- The hinged upper half of a torch clamp. It opens so that the torch can be lifted out sideways.
- Datum: the axis of a 16 mm torch; y across, z away from the lower block.
- Lower block: 90° vee, 42 mm wide and 30 mm long, top at z -2.
- Hinge: a 4 mm pin at (-16, 5) through a lug on the block, 10 mm thick along the torch, in the middle, from y -21 to -11 and up to z 9.
- Closing: an M8 bolt pivots at (14.5, -7.5) in the middle and swings outward. Its handwheel bears on the jaw with a 16 mm hub and about 600 N.
- Torches: 16 to 20 mm round, not to be dented.
- Heat and spatter from the arc.
- 400 a year.

600 N on the bolt acts about 11 mm beyond the line where the jaw bears on a 16 mm torch: 6.7 N m. The jaw is 6.75 mm thick there and 30 mm long, which gives 29 MPa; at its thinnest, 5.7 mm over the top of the torch, it sees about 31. A 20 mm torch bears further back, 18 mm from the bolt's pull: 10.8 N m, and 66 MPa in 5.7 mm. 6061 carries that easily and is quick to mill.

A second vee would bear on narrow lines and mark the torch. The seat is round, with a radius of 11 mm: a little larger than the biggest torch, so it touches every size from 16 to 20 mm on a gentle curve.

A 20 mm torch tips the jaw up by 17°. On a flat top the bolt would have to lean as far for the wheel to sit flat, but it meets the torch after less than 3°: the hub would bear on the jaw's outer edge and push the bolt against the torch, and the jaw would serve only up to 18 mm. So the top is crowned from the bolt outward, with a radius of 14 mm. The hub rolls on it and bears within half a millimetre of the bolt's axis on every size. The bolt stands upright, 0.5 mm clear of a 20 mm torch; the sideways push that is left, about 10 N, is held by friction.

The price is that the hub bears on a line, 3.2 mm long on each side of the slot. 600 N gives about 350 MPa at the surface there; under a line, 6061-T6 starts to yield at about 460.

I mill the profile on end and then cut the jaw from above. A fork 10.6 mm wide straddles the hinge's lug with 0.3 mm a side. At the other edge an open slot, 8.6 mm wide, lets the bolt swing out once the wheel is wound up by a few turns; it stays on its thread. The top is flat at z 14 as far as the bolt, falls along the crown to z 12.5 at the outer edge, and slopes down over the hinge.

The model, in OpenSCAD:

```openscad
// Clamp jaw.

$fn = 96;

VEE_L = 30;
VEE_W = 42;
TORCH_D = 16;
HINGE_AT = [-16, 5];
CLAMP_PIN_D = 4;
BOLT_SLOT = 8.6;
BOLT_SLOT_END = 7.5;
JAW_TOP = 14;
JAW_UNDER = 4.5;
JAW_EAR = [1, 9.5];
JAW_KNEE = -8;
JAW_FORK = [10.6, -6.5, 3];
JAW_SEAT_R = 11;  // a round seat for torches of 16 to 20, and where it bears on the smallest
JAW_BEARS = 65;
JAW_CROWN = [17.2, 12.5, 14];  // keeps the bolt upright when a bigger torch tips the jaw: its corner's y, height at the outer edge, radius
PIVOT_PLAY = 0.1;
eps = 0.01;

function polar(r, angle) = r * [cos(angle), sin(angle)];

function unit(v) = v / norm(v);

// The arc that rounds corner p, between its neighbours a and b
function rounded(a, p, b, r) =
    let (
        u = unit(a - p),
        v = unit(b - p),
        half = acos(u * v) / 2,
        centre = p + unit(u + v) * r / sin(half),
        start = atan2(u.x, -u.y),
        turn = 180 - 2 * half,
        steps = ceil($fn * turn / 360)
    )
    [for (i = [0:steps]) centre + polar(r, start + turn * i / steps)];

// A closed outline, counterclockwise through [x, y] or [x, y, corner radius]
module outline(corners) {
    n = len(corners);
    xy = [for (c = corners) [c[0], c[1]]];
    polygon([
        for (i = [0:n - 1])
            each len(corners[i]) > 2
                ? rounded(xy[(i + n - 1) % n], xy[i], xy[(i + 1) % n], corners[i][2])
                : [xy[i]]
    ]);
}

module bolt_slot() {
    hull()
        for (y = [BOLT_SLOT_END + BOLT_SLOT / 2, BOLT_SLOT_END + VEE_W - BOLT_SLOT / 2])
            translate([VEE_L / 2, y])
                circle(d = BOLT_SLOT);
}

module jaw_outline() {
    half = VEE_W / 2;
    low = JAW_EAR[0];
    high = JAW_EAR[1];
    crown = JAW_CROWN[0];
    edge = JAW_CROWN[1];
    r = JAW_CROWN[2];
    difference() {
        outline([
            [half, JAW_UNDER],
            [half, edge, 1],
            [crown, JAW_TOP, r],
            [JAW_KNEE, JAW_TOP, 5],
            [-half, high, 2],
            [-half, low, 2],
            [0, low],
            [0, JAW_UNDER]
        ]);
        translate(polar(TORCH_D / 2 - JAW_SEAT_R, JAW_BEARS))
            circle(JAW_SEAT_R);
    }
}

module jaw_fork() {
    width = JAW_FORK[0];
    end = JAW_FORK[1];
    r = JAW_FORK[2];
    x0 = (VEE_L - width) / 2;
    x1 = (VEE_L + width) / 2;
    outline([[x0, -VEE_W], [x1, -VEE_W], [x1, end, r], [x0, end, r]]);
}

module jaw() {
    difference() {
        rotate([90, 0, 90])
            linear_extrude(VEE_L)
                jaw_outline();
        linear_extrude(JAW_TOP + eps)
            jaw_fork();
        linear_extrude(JAW_TOP + eps)
            bolt_slot();
        translate([-eps, HINGE_AT.x, HINGE_AT.y])
            rotate([0, 90, 0])
                cylinder(d = CLAMP_PIN_D + PIVOT_PLAY, h = VEE_L + 2 * eps);
    }
}

jaw();
```
